We need the shaft on which both suspension arms of a 94 kg indoor delivery robot rock, 8° each way. Measure from the robot's middle plane, along the shaft.

- Two side plates hold it in 16 H7 bores, from 145 to 155 mm on each side. An M5 set screw comes up through each plate at 150 mm.
- Frame uprights cover half of each bore's outer end, at 155 mm.
- Plain bushes, bore 16.05 mm, run on it at 99 and 139 mm on each side. Set collars, bore 16 mm, sit at 87 mm.

Each outer bush loads it with 400 N upward and each inner one with 75 N downward; double that over a door sill. It must neither turn nor creep sideways. Indoor use, floors sometimes wet. 200 a year.

The bushes need a hard, smooth 16 mm surface, so I start from hardened and ground shaft stock. Sawing it to length leaves only the ends to machine.

Over a sill the bending is (800 − 150) × 11 = 7.2 N m. On a 16 mm section that is about 18 MPa, so a solid shaft has ample strength.

The length is 309.6 mm, which leaves 0.2 mm to the upright at each end. Each end has a flat 8.5 mm long and 1.5 mm deep for the set screw. A screw on a flat stops rotation positively, where a screw on a hard round surface would only rub. If a screw loses its grip, the uprights stop the shaft endways after 0.2 mm. The flat's inner shoulder lies 1.2 mm from the screw, so the two shoulders trap the shaft only while the uprights are off.

Both flats face the same way and are milled in one set-up. Chamfers of 0.5 mm help the ends into the bores and bushes.

CAD program (CadQuery, mm):

```python
"""Pivot shaft. A set screw bears on a flat at each end, and the flats' shoulders shut the shaft in between the two screws while the uprights are off.

The shaft stands on one end at z = 0, so the robot's middle plane is at z = 154.8. The flats face +x here and down in the robot.
"""

import cadquery as cq

UPRIGHT_X = 170
UPRIGHT = (30, 20)
END_FLOAT = 0.2
BEAM_X = UPRIGHT_X - UPRIGHT[0] / 2
SHAFT_D = 16
SHAFT_L = 2 * (BEAM_X - END_FLOAT)
SHAFT_FLAT, SHAFT_FLAT_L = SHAFT_D / 2 - 1.5, 8.5  # from the axis, and from each end

flats = (
    cq.Workplane("XY")
    .pushPoints([(SHAFT_FLAT, 0, 0), (SHAFT_FLAT, 0, SHAFT_L - SHAFT_FLAT_L)])
    .box(SHAFT_D, SHAFT_D, SHAFT_FLAT_L, centered=(False, True, False))
)

result = (
    cq.Workplane("XY")
    .circle(SHAFT_D / 2)
    .extrude(SHAFT_L)
    .edges("%CIRCLE")
    .chamfer(0.5)
    .cut(flats)
)
```
